We need the pivot on which a walking exoskeleton's whole leg swings sideways. It is fixed in an aluminium arm block and turns in two roller bearings in the waist plates.

Take z = 0 at the rear plate's inner face and count forward. The rear bearing lies from -12 to 0, the front one from 61 to 73. Both have a bore of 25 mm. The block's bore is 24.98 mm and runs from 0 to 54. Nothing else fills the 7 mm between the block and the front bearing.

With 2,000 N on a foot straight under the hip, 163 mm behind z = 0, the rear bearing carries 6.3 kN. The front one carries up to 7 kN once the swing actuator pulls as well. The swing is 25 degrees in all, at every step. Indoor use, ten a year.

Two bearing seats and one press fit share an axis, so this is a turned part with ground journals. All three are 25.01 mm: a k5 seat for the bearings and 0.03 mm tight in the block.

A collar of 31 mm fills the gap from 54 to 61. It bears on the block on one side and on the front bearing's inner ring on the other, so neither can creep.

The worst section is at the block's front face, 13 mm from the middle of the front bearing. A bore of 16 mm leaves a modulus of 1,277 mm³, and 7,000 x 13 / 1,277 = 71 MPa. That is little for quenched and tempered 42CrMo4. The bore takes out 41 % of the section but only 17 % of its bending strength. The ends finish flush with the bearings at -12 and 73, with a 0.5 mm lead-in for pressing. It is left as bare steel.

The part in OpenSCAD (millimetres):

```openscad
// Swing shaft. z runs forward from the rear plate's inner face.

$fn = 96;

LEAD_IN = 0.5;
JOURNAL_D = 25.01;  // 25 k5, for the roller bearings
REAR_Y = -163;
FRONT_Y = -224;
BLOCK_T = 40;
ARM_T = 12;

BORE_D = 16;
COLLAR_D = 31;
END_L = 12;

collar = 2 + BLOCK_T + ARM_T;
end = REAR_Y - FRONT_Y;

module shaft() {
    rotate_extrude()
        polygon([
            [BORE_D / 2, -END_L],
            [JOURNAL_D / 2 - LEAD_IN, -END_L],
            [JOURNAL_D / 2, -END_L + LEAD_IN],
            [JOURNAL_D / 2, collar],
            [COLLAR_D / 2, collar],
            [COLLAR_D / 2, end],
            [JOURNAL_D / 2, end],
            [JOURNAL_D / 2, end + END_L - LEAD_IN],
            [JOURNAL_D / 2 - LEAD_IN, end + END_L],
            [BORE_D / 2, end + END_L]
        ]);
}

shaft();
```
